A cable duct runs up the side of a robot's column. Its main piece, a 2 mm folded sheet, forms the face, one side and that side's foot. The other side, on the left as you face the duct, is still open, and your part closes it.

Measure from the duct's centreline, the column's wall and the duct's lower end. The main piece's free edge stands 86 mm off the wall, with its outer face 40 mm from the centreline. The duct is 1,305 mm long. Along the open side the column has five M5 threads, 52 mm from the centreline, at heights of 45, 285, 525, 765 and 1,005 mm. Button heads 9.5 mm across go on them from outside.

The lines and their chain pull on the duct with about 50 N. The duct stands in a dusty, dry hall. Sixty a year.

This is a long, lightly loaded wall with a foot, so an angle of 2 mm DC01 sheet does the job. It is laser-cut with its holes and folded once. The thickness matches the main piece, so the two edges butt and can be welded flush before painting.

The upright reaches 86 mm, where the main piece begins. The foot reaches 60 mm from the duct's centreline, which leaves 8 mm from the screws' centres to its edge. On the other side, the button heads end about 5 mm before the bend, so they sit on flat metal.

The five holes are 5.5 mm wide for M5, which takes up small errors over the length. The inside bend radius is 2 mm, equal to the sheet.

The model, in CadQuery:

```python
"""Duct back. The column's wall is z = 0; x runs from the duct's centreline, and y up from its lower end."""

import cadquery as cq

CLEAR = {3: 3.4, 4: 4.5, 5: 5.5, 6: 6.6, 8: 9, 10: 11, 12: 13.5, 16: 18}


def grid(xs, ys):
    return [(x, y) for x in xs for y in ys]


def both(size):
    return (-size, size)


DUCT_W = 80
DUCT_T = 2
DUCT_FLANGE = 20
DUCT_H = 1305
DUCT_SCREWS = grid(both(DUCT_W / 2 + 12), [45 + 240 * k for k in range(5)])
DUCT_SIDE, DUCT_FOOT, DUCT_SEAM = (DUCT_W - DUCT_T) / 2, DUCT_W / 2 + DUCT_FLANGE, 86  # too deep a hat for the brake, so its back is welded on

BEND_INNER, BEND_OUTER = DUCT_T, 2 * DUCT_T

part = (
    cq.Workplane("XZ")
    .moveTo(-DUCT_FOOT, 0)
    .hLineTo(-DUCT_SIDE + DUCT_T / 2 - BEND_OUTER)
    .tangentArcPoint((BEND_OUTER, BEND_OUTER))
    .vLineTo(DUCT_SEAM)
    .hLine(-DUCT_T)
    .vLineTo(DUCT_T + BEND_INNER)
    .tangentArcPoint((-BEND_INNER, -BEND_INNER))
    .hLineTo(-DUCT_FOOT)
    .close()
    .extrude(-DUCT_H)
)
screw_holes = cq.Workplane("XY").pushPoints(DUCT_SCREWS).circle(CLEAR[5] / 2).extrude(DUCT_T)

result = part.cut(screw_holes)
```
